When a crusher's hood is tipped open by 56°, a heel on each of its sides must land on something solid on the base. Please design that stop.

Datum: x from the machine's centre, z from the slab, depth from the base's rear face. The heel is the edge of a 20 mm plate, centred at x 750. At 56° this edge stands upright from z 425 to 515, 30 mm behind the face. The hood can float 3 mm sideways either way. In the face, a 20 mm side wall ends at x 740 to 760, with the back wall and a gusset flush beside it. Hinge ears leave x 717 to 783 free.

If the cylinders push on until they stall, each gives 102 kN x 385 / 175 = 224 kN at the heel. With the hood's weight I estimate 270 kN. Outdoor use; two per machine, 200 a year.

This is a block in pure compression, so a piece of flat bar will do: 40 x 30 mm S355, sawn 110 mm long and welded on.

The 30 mm depth stops the hood at 56°. The 40 mm width is centred on the heel. With 3 mm of float each way the 20 mm edge sweeps 26 mm, which leaves 7 mm at either side. The 110 mm height overlaps the 90 mm edge by 10 mm at top and bottom.

At the heel the pressure is 270,000 / (20 x 90) = 150 MPa, well under the steel's yield of about 345 MPa. Behind the block it falls to 270,000 / (20 x 110) = 123 MPa, even if the side wall alone carries it. Half of the block's width backs straight onto the end of the side wall, so the push runs into that plate edgewise and the welds only hold the block in place.

The part in CadQuery (millimetres):

```python
"""Heel stop. Here y points up and z out of the base's rear face; the origin lies on that face, at the brief's x 750 and z 470."""

import cadquery as cq

HEEL_STOP = (40, 110, 30)

result = cq.Workplane("XY").box(*HEEL_STOP, centered=(True, True, False))
```
